A free-running roller presses adhesive film onto microplates as they pass beneath it. We need the soft cover for its metal core, which is 17 mm in diameter and 80 mm long.

The film is 78 mm wide and the user can shift it 3 mm to either side. The plate's outermost wells end 35 mm from the middle, and each rim must be sealed. Plates are not perfectly flat. The normal force is 30 to 50 N; a plate set too high can raise it to 61 N.

Measured from the roller's axis, a blade comes as near as 13 mm when the roller is lifted. The arms that hold the axle are 41 mm to each side of the middle.

The cover is wiped daily with 70% ethanol. Our shop cannot grind rubber, and 80 pieces a year do not pay for a mould.

With neither grinding nor a mould available, the cover has to work as it comes from stock. I take soft polyurethane tube, 17 mm inside and 24 mm outside, saw it to 80 mm and bond it to the core.

The rubber is 40 Shore A with a wall of 3.5 mm. I estimate that it gives about 0.25 mm under load, still to be tested. That lets it follow an uneven plate and hides small errors in the tube itself. At 50 N the line load is 50 / 80 = 0.6 N/mm.

The outside radius of 12 mm stays 1 mm clear of the blade when the roller is up.

At 80 mm the sleeve covers the whole film when it is centred. With the film shifted 3 mm, 2 mm of its edge is not pressed, but the wells end 5 mm inside the sleeve's end.

Daily ethanol on this polyurethane also needs a test.

The model, in OpenSCAD:

```openscad
// Roller sleeve.

$fn = 96;

ROLLER_D = 24;
ROLLER_L = 80;
CORE_D = 17;
eps = 0.01;

module ring(bore, d, length) {
    difference() {
        cylinder(d = d, h = length);
        translate([0, 0, -eps])
            cylinder(d = bore, h = length + 2 * eps);
    }
}

ring(CORE_D, ROLLER_D, ROLLER_L);
```
